Design the crank that turns a piston's stroke into a gripper finger's stroke, one to one, through a right angle. Datum: the axis of its fixed shaft, 3.97 mm across; x forward, y toward the piston's axis.
- Input: a 3 mm cross pin moving along x, ±2.5 mm, at y = 13. A second crank, mirrored about the piston's axis, works on the same pin. Both must be one design and fit together in a clevis 4.4 mm wide.
- Output: a 5 mm socket in the finger, open to the rear, its mouth at x = 11.1 and 5.2 mm deep. It moves ±2.5 mm along y.
- Between them, a window 6 mm wide and 11.5 mm long.
- Slot in the body around the shaft: 11 mm wide.
- It is put in sideways, after the pin.
- Loads: 112 N at the pin, 114 N at the socket, 180 cycles a minute.
- 20,000 a year.

Both ends slide under load for millions of cycles, so the lever is hardened 420 stainless. Its round arm, ball and stepped fork would be slow to mill, and 20,000 a year carries a metal injection mould. Only bore, fork and tip are ground.

The ball's centre is 13.24 mm from the shaft, so a 10.9 degree swing to each side gives ±2.5 mm. The ball is 4.97 mm, for 0.03 mm of play in the socket, with two flats 4 mm apart. Its arm tapers from 4.8 to 3.2 mm; the bending stress peaks at about 130 MPa, beside the 1 mm blend at the hub.

The fork is open at its end, so that it slips over the pin. Its outer part is cut to 1.9 mm, just short of half the thickness. Turned over, the same lever passes its partner with 0.2 mm between them.

Conical bosses widen the hub to 10.7 mm, which centres it in the slot and gives the bore a long bearing.

The model, in CadQuery:

```python
"""Lever, finished. Bell crank about z: the ball arm points to -x, the forked arm to -y, so x and y both run opposite to the brief's. For the moulding before grinding, stock is set above 0 and thickens tip, fork and bore."""

import math
import cadquery as cq

STROKE = 5  # of the piston, and of each finger
RUNNING_PLAY = 0.03  # on the diameter, off the shaft
LEAD_IN = 0.3
EDGE_BREAK = 0.2
ROOT_R = 0.5  # inside corners of hardened pieces
SLOT_W = 11
SHAFT_D = 4
SHAFT_Z = 13
SOCKET_D = 5
ARM_L = math.hypot(SHAFT_Z, STROKE / 2)
HUB_D, HUB_W = 8, 5
BOSS_ROOT_D, BOSS_END_D, LEVER_W = 6.6, 5.2, SLOT_W - 0.3
ARM_ROOT_D, ARM_NECK_D, ARM_BLEND = 4.8, 3.2, 1
TIP_D, TIP_FLATS = SOCKET_D - RUNNING_PLAY, 4
FORK_W, FORK_T, FORK_L, FORK_R = 6.6, 4, 14.8, 1.2
FORK_STEP, FORK_GAP, FORK_ROOT = 8.5, 0.2, 12.6
CROSS_PIN_D = 3
FORK_SLOT_W = CROSS_PIN_D + RUNNING_PLAY
BOTH = (1, -1)

stock = 0

# ball tip with two flats
tip = (
    cq.Workplane("XY", origin=(-ARM_L, 0, 0))
    .sphere(TIP_D / 2 + stock)
    .intersect(
        cq.Workplane("XY", origin=(-ARM_L, 0, 0)).box(TIP_D - EDGE_BREAK, 2 * TIP_D, TIP_FLATS)
    )
)
arm = (
    cq.Workplane("XY")
    .polyline([(0, 0), (0, ARM_ROOT_D / 2), (-ARM_L, ARM_NECK_D / 2), (-ARM_L, 0)])
    .close()
    .revolve(360, (0, 0, 0), (1, 0, 0))
)
lever = tip.union(arm).union(cq.Workplane("XY").cylinder(FORK_T, HUB_D / 2))
for side in BOTH:
    outward = cq.Vector(0, 0, side)
    shoulder = cq.Solid.makeCone(
        HUB_D / 2, BOSS_ROOT_D / 2, (HUB_W - FORK_T) / 2, outward * (FORK_T / 2), outward
    )
    boss = cq.Solid.makeCone(
        BOSS_ROOT_D / 2, BOSS_END_D / 2, (LEVER_W - HUB_W) / 2, outward * (HUB_W / 2), outward
    )
    lever = lever.union(cq.Workplane(obj=shoulder)).union(cq.Workplane(obj=boss))
lever = (
    lever.faces("%CONE")
    .faces("<X")
    .edges()
    .filter(lambda e: -HUB_D / 2 - ARM_BLEND < e.Center().x < 0)
    .fillet(ARM_BLEND)
)

fork = (
    cq.Workplane("XY", origin=(0, 0, -FORK_T / 2))
    .moveTo(0, -FORK_L / 2)
    .rect(FORK_W, FORK_L)
    .extrude(FORK_T)
    .union(cq.Workplane("XY").cylinder(FORK_T, HUB_D / 2))
    .edges("|Z")
    .filter(lambda e: e.Center().y < -FORK_R)
    .fillet(FORK_R)
)
slot_r = FORK_SLOT_W / 2
slot_x = slot_r - stock
slot_y = -FORK_ROOT - math.sqrt(slot_r**2 - slot_x**2)
slot = (
    cq.Workplane("XY", origin=(0, 0, -FORK_T))
    .moveTo(slot_x, -FORK_ROOT - FORK_L)
    .lineTo(slot_x, slot_y)
    .threePointArc((0, -FORK_ROOT + slot_r), (-slot_x, slot_y))
    .lineTo(-slot_x, -FORK_ROOT - FORK_L)
    .close()
    .extrude(2 * FORK_T)
)
fork = (
    fork.cut(slot)
    .edges("|Z")
    .edges("<Y")
    .sort(lambda e: e.Center().x)[1:3]
    .chamfer(LEAD_IN + stock)
)

# halved, so that the two forks pass each other
step = (
    cq.Workplane("XY")
    .box(2 * FORK_W, FORK_L, FORK_T)
    .edges("|X")
    .fillet(ROOT_R)
    .translate((0, -FORK_STEP - FORK_L / 2, (FORK_GAP - FORK_T) / 2))
)
lever = lever.union(fork).cut(step)

lever = (
    lever.cut(cq.Workplane("XY").cylinder(LEVER_W, SHAFT_D / 2 - stock))
    .faces("<Z or >Z")
    .edges(cq.selectors.RadiusNthSelector(0))
    .chamfer(LEAD_IN + stock)
)

result = lever
```
